- Holds the lower ball stud of a gas spring that lifts a machine's door; one boss on each side of the door opening.
- Datum: the face of the door jamb that looks into the opening, on the axis of a 10.2 mm hole through it.
- The jamb is 1.5 mm sheet with a 3 mm steel plate welded behind it, 4.5 mm in all, and the hole passes both.
- The ball stud has an M6 thread 10 mm long. It must seat 14 mm from the datum face, so that the spring runs in one plane with its upper stud.
- The ball's centre lies 9 mm beyond that seat.
- The spring pushes with 60 N across the axis, and its direction swings as the door opens.
- The jamb is powder coated afterwards.
- 300 a year.

A thread in 4.5 mm of sheet would be too short for a 10 mm stud, and the seat has to stand 14 mm off the jamb. So this is a turned boss: 14 mm across and 14 mm long, with a 10 mm spigot that fills the hole and ends flush with the plate behind. It comes off the bar turned, tapped and parted in one set-up. S235 welds readily to the jamb's plate.

The weld goes round the spigot's end, out of sight. The M6 thread is 10 mm deep from the seat, and beyond it the bore opens to 6.6 mm. That keeps the thread 8.5 mm away from the weld's heat.

The push acts 23 mm from the jamb: 60 × 23 = 1,380 N mm. Even if the spigot took it all, its 10 by 6.6 mm section has 80 mm³, so the stress is 17 MPa. The wide shoulder on the jamb takes part of it.

CAD program (build123d, mm):

```python
"""Weld boss."""

from functools import cache
from build123d import *

WIDTH = 700
SHEET = 1.5
STRIP_W = 110
SIDE_GAP = 1.5
JAMB = WIDTH / 2 - STRIP_W
DOOR_HALF = JAMB - SIDE_GAP
HINGE_PLATE_T = 3
STUD_SEAT_T = 11
BOSS_D = 14
SPIGOT_D = 10
STRUT_THREAD = 10
STRUT_X = DOOR_HALF - SHEET - STUD_SEAT_T
BOSS_L, SPIGOT_L = JAMB - STRUT_X, SHEET + HINGE_PLATE_T
CLEAR = {3: 3.4, 4: 4.5, 5: 5.5, 6: 6.6, 8: 9}
LEAD_IN = 0.5
HIGH = (Align.CENTER, Align.CENTER, Align.MAX)
FACING = {"+z": (0, 0, 0), "-z": (180, 0, 0), "+x": (0, 90, 0), "-x": (0, -90, 0), "+y": (-90, 0, 0), "-y": (90, 0, 0)}


def on(face, points):
    """Places on a face that looks the named way: z points out of the metal."""
    return [Location(tuple(p), FACING[face]) for p in points]


def turned(profile, places=(Location(),), mode=Mode.ADD):
    """A round body from (radius, z) points, at each place."""
    with BuildPart() as body:
        with BuildSketch(Plane.XZ):
            Polygon(*profile, align=None)
        revolve(axis=Axis.Z)
    add([place * body.part for place in places], mode=mode)


def drilled(places, d, depth):
    with Locations(*places):
        Cylinder(d / 2, depth, align=HIGH, mode=Mode.SUBTRACT)


@cache
def make_weld_boss():
    """Its spigot passes the jamb and is welded behind the hinge plate; the thread stops well short of that seam.

    z = 0 is the ball stud's seat and z points into the jamb, whose face, the brief's datum, lies at z = 14.
    """
    end = BOSS_L + SPIGOT_L
    with BuildPart() as part:
        turned([(3, 0), (BOSS_D / 2, 0), (BOSS_D / 2, BOSS_L), (SPIGOT_D / 2, BOSS_L), (SPIGOT_D / 2, end - LEAD_IN), (SPIGOT_D / 2 - LEAD_IN, end), (3, end)])
        drilled(on("+z", [(0, 0, end)]), CLEAR[6], end - STRUT_THREAD)
    return part.part


result = make_weld_boss()
```
